This shaft carries a hand winch's crank and turns its pinion. Positions are in mm from the middle of the frame, positive toward the crank.

- Runs in two bushes of 16 mm bore, with outer faces at +47 and -47. A 16 x 1 circlip sits outside each.
- Enters endwise through a 22 mm hole in the far wall, before that side's bush is fitted.
- Turns a pinion 9 mm long, between +31.8 and the crank-side bush at +41. Its bore is 20 mm with two flats 16.5 mm apart. The pinion must not move toward the middle.
- Passes through the fork of the ratchet's spring plate, a slot 16.4 mm wide, from +26.1 to +26.7. The fork is slid on from the side, after the shaft is in.
- Carries a crank 7 mm thick from +50.5. Its hole is 12.2 mm with flats 9.2 mm apart. An M12 lock nut 14.4 mm high holds it.
- Worst load: 220 N at 178 mm radius, with the hand centred at +144.
- Outdoors, greased.
- 50,000 a year.

The hand puts in 220 x 0.178 = 39 N m. The weakest section is the threaded end with its flats. Counted only as a 9 mm round bar, it sees about 275 MPa in shear and 285 in bending, 550 combined. Bolt steel 23MnB4 hardened to 30 HRC, about 950 MPa tensile, carries that.

At this volume I cold form the blank, roll the thread and grooves, and mill both pairs of flats in one set-up. Forming wants diameters that step down from one shoulder. That shoulder is 21.6 mm, so it still passes the 22 mm hole, and it stops the pinion at +31.8.

The pinion seat is 19.8 mm with flats 16.3 mm apart: 0.2 mm of play, so nothing strains the pinion's rim. A 0.6 mm chamfer leads it in. The journals are 15.9 mm. The crank's flats, 9 mm apart, run on through the thread, so the crank slides straight on to a full shoulder at +50.5. The end at +72.5 just passes the nut.

CAD program (CadQuery, mm):

```python
"""Drive shaft."""

import cadquery as cq

frame_w = 88
outer = frame_w / 2
ply_t = 3
shaft_d = 15.9
bush_flange_t = 3
shoulder_d, shoulder_from, pinion_from, pinion_plies = 21.6, 28, 31.8, 3
pinion_to = pinion_from + pinion_plies * ply_t
pinion_bore, pinion_af, pinion_play, pinion_lead = 20, 16.5, 0.2, 0.6  # a slip fit on two flats, which also set the plies in phase
clip_at = outer + bush_flange_t + 0.1
clip_groove_d = 15.2
clip_groove_w = 1.1
clip_grooves = clip_at, -clip_at - clip_groove_w
flats_at, flats_af = 50.5, 9  # the crank's flats run on through the thread
shaft_m = 12
shaft_end = 72.5
shaft_tail = -52

shaft = (
    cq.Workplane("XY", origin=(0, 0, pinion_from))
    .circle((pinion_bore - pinion_play) / 2)
    .extrude(pinion_to - pinion_from)
    .faces(">Z")
    .edges()
    .chamfer(pinion_lead)
    .intersect(cq.Workplane("XY").box(shoulder_d, pinion_af - pinion_play, 2 * shaft_end))
)
for d, start, end in ((shaft_d, shaft_tail, flats_at), (shoulder_d, shoulder_from, pinion_from), (shaft_m, flats_at, shaft_end)):
    shaft = shaft.union(cq.Workplane("XY", origin=(0, 0, start)).circle(d / 2).extrude(end - start))
shaft = shaft.faces("<Z or >Z").edges().chamfer(1)

for z in clip_grooves:
    shaft = shaft.cut(
        cq.Workplane("XY", origin=(0, 0, z))
        .circle(shoulder_d / 2)
        .circle(clip_groove_d / 2)
        .extrude(clip_groove_w)
    )

flats = (
    cq.Workplane("XY", origin=(0, 0, flats_at))
    .rarray(1, flats_af + 4, 1, 2)
    .rect(shaft_d, 4)
    .extrude(shaft_end - flats_at)
)

result = shaft.cut(flats)
```
